The carrying handle of a surveying instrument must come off in the field without tools, and two of these hold it. Each passes a 5.5 mm hole in a plastic foot 4 mm thick and enters an M5 x 0.8 thread in stainless steel 303 that starts right under the foot and is 8 mm deep. The hole's centre is 6.3 mm from the inner wall of the handle at the closest. A snatched lift is 130 N, and an off-centre grab can put all of it on one side. Expect wet, gloved fingers; 4,000 a year.

Fingers need a head they can grip beside a wall only 6.3 mm away. A diameter of 10 mm leaves 1.3 mm of clearance, and a height of 6 mm gives the knurl enough length.

The shank is 10 mm long: 4 through the foot and 6 in the thread, more than one diameter, with 2 mm to spare at the bottom. A 3.8 mm neck under the head gives the thread a clean end. It is the weakest section: 130 N over 11.3 mm² is 11.5 MPa, and even three times that, if the foot pries on its edge, is little for steel.

Under the head about 40 mm² bear on the plastic, so 130 N presses with 3.3 MPa, or about 10 with the same prying, and no washer is needed that could get lost. Stainless 303 cuts freely on an automatic lathe and won't rust into the thread. But 303 can gall on 303, and a seized screw would need a tool, so the thread gets a smear of anti-seize grease at assembly and again whenever it runs dry. The head is knurled and painted. Wet gloves would slip on a smooth one, so it has a straight knurl of 0.8 mm pitch, 10 mm across when finished: 40 grooves, 0.3 mm deep. They run out in the chamfers, so the face that bears on the plastic stays whole.

CAD program (build123d, mm):

```python
"""Thumb screw."""

from build123d import *

THUMB_D = 10
HANDLE_FOOT_T = 4
KNURL_TEETH, KNURL_DEPTH = 40, 0.3  # straight, 0.8 apart; shallower than the head's chamfers


def half_section(outer, bore=(), edge=0.3):
    """Half the section of a turned piece from rows (diameter, from, to) that rise along Z; two diameters make a cone. Outer corners get a chamfer."""
    def run(rows):
        return [Vector(d / 2, 0, z) for ds, *zs in rows for d, z in zip(ds if isinstance(ds, tuple) else (ds, ds), zs)]
    points = run(outer) + run(bore or [(0, outer[0][1], outer[-1][2])])[::-1]
    points = [p for p, q in zip(points, points[1:] + points[:1]) if (p - q).length > 1e-6]
    outline = []
    for a, b, c in zip(points[-1:] + points, points, points[1:] + points[:1]):
        u, v = (b - a).normalized(), (c - b).normalized()
        deep_in_bore = (u.Z < -0.99 or v.Z < -0.99) and outer[0][1] < b.Z < outer[-1][2]
        square = u.X * v.Z - u.Z * v.X > 0.99 and b.X > 0 and not deep_in_bore and min((b - a).length, (c - b).length) > 2.2 * edge > 0
        outline += [b - u * edge, b + v * edge] if square else [b]
    return Face(Wire.make_polygon(outline))


with BuildPart() as screw:
    revolve(half_section([(5, -HANDLE_FOOT_T - 6, -2), (3.8, -2, 0), (THUMB_D, 0, 6)], edge=0.5), Axis.Z)
    with BuildSketch():
        with PolarLocations(THUMB_D / 2, KNURL_TEETH, 180 / KNURL_TEETH):
            Polygon((-KNURL_DEPTH, 0), (0, -KNURL_DEPTH), (KNURL_DEPTH, 0), (0, KNURL_DEPTH), align=None)
    extrude(amount=6, mode=Mode.SUBTRACT)

result = screw.part
```
